Two of these uprights tie a battery clamp's top plate to its base, and their length sets how hard the battery is pressed. Measured up from the floor of the base's socket, that socket is 12.5 mm H7 in bore and 5 mm deep, with its mouth opened to 12.9 mm. The top plate has a 13 mm socket that starts at 168.6 mm and ends at 173.6 mm, where the plate must stop within 0.13 mm. A 5/16-18 screw reaches 17 mm into the upright from below, and another 15.7 mm from above. The upright must stay put when the upper screw is undone. It sees 1,375 N of tension in a shock, or a 200 N side pull 169 mm above the base's upper face. It is visible, gets wet, and 600 are needed a year.

The side pull decides the diameter: 200 N × 169 mm is 34 N·m at the base's face, where the thread has already hollowed the section. With 1/2 in 6061-T6 bar and a 12.54 mm foot, that gives about 208 MPa against 240 MPa. Bar of 7/16 in would reach some 340 MPa.

The outside stays at stock size, so a lathe only has to face, turn, drill and tap each end before polishing. Both ends are alike, and either can be the foot. The 12.54 mm js7 spigot presses into the H7 socket with 0.013 to 0.049 mm of interference, which resists turning, and slips into the 13 mm one. It is 5.3 mm long, so the shoulder stays 0.3 mm clear and the end face seats first. A slight taper starts it in the bore.

The thread is 21 mm deep, 4 mm past the deeper screw, and the drill goes 4.5 mm further to give the tap room.

The part in OpenSCAD (millimetres):

```openscad
// Post.

$fn = 96;

BATTERY_H = 171.5;  // over the raised middle of the battery's lid
BATTERY_SCATTER = 1.6;  // on its height, either way; a foam pad under the top plate takes it up
PLATE_T = 10.5;
SOCKET_DEPTH = 5;  // each post stands this deep in each plate
THREAD_D = 7.94;
POCKET_DEPTH = 5;
SOCKET_D = 12.5;
POST_D = 12.7;
SPIGOT_D = SOCKET_D + 0.04;  // pressed into the base, so that a post neither rocks nor turns
SPIGOT_L = SOCKET_DEPTH + 0.3;
SPIGOT_LEAD = 0.2;
SPIGOT_LEAD_L = 0.5;
THREAD_DEPTH = 21;
TAP_DRILL_D = 6.55;
TAP_DRILL_DEPTH = 25.5;
DRILL_POINT = 140;
MOUTH_D = 8.4;
MOUTH_ANGLE = 90;
RECESS_DEPTH = 4.5;
eps = 0.01;

function cone_height(large_d, small_d, angle) = (large_d - small_d) / 2 / tan(angle / 2);

ROOF_Z = PLATE_T - POCKET_DEPTH + BATTERY_H + BATTERY_SCATTER;
TOP_PLATE_Z = ROOF_Z - RECESS_DEPTH;
POST_Z = PLATE_T - SOCKET_DEPTH;
POST_L = TOP_PLATE_Z + SOCKET_DEPTH - POST_Z;

point = cone_height(TAP_DRILL_D, 0, DRILL_POINT);

module body() {
    rotate_extrude()
        polygon([
            [0, 0],
            [SPIGOT_D / 2 - SPIGOT_LEAD, 0],
            [SPIGOT_D / 2, SPIGOT_LEAD_L],
            [SPIGOT_D / 2, SPIGOT_L],
            [POST_D / 2, SPIGOT_L],
            [POST_D / 2, POST_L - SPIGOT_L],
            [SPIGOT_D / 2, POST_L - SPIGOT_L],
            [SPIGOT_D / 2, POST_L - SPIGOT_LEAD_L],
            [SPIGOT_D / 2 - SPIGOT_LEAD, POST_L],
            [0, POST_L]
        ]);
}

// Goes down from z = 0
module tapped_hole() {
    rotate_extrude()
        polygon([
            [0, eps],
            [MOUTH_D / 2 + eps * tan(MOUTH_ANGLE / 2), eps],
            [THREAD_D / 2, -cone_height(MOUTH_D, THREAD_D, MOUTH_ANGLE)],
            [THREAD_D / 2, -THREAD_DEPTH],
            [TAP_DRILL_D / 2, -THREAD_DEPTH],
            [TAP_DRILL_D / 2, -TAP_DRILL_DEPTH],
            [0, -TAP_DRILL_DEPTH - point]
        ]);
}

difference() {
    body();
    // A blind tapped hole in each end
    rotate([180, 0, 0]) tapped_hole();
    translate([0, 0, POST_L]) tapped_hole();
}
```
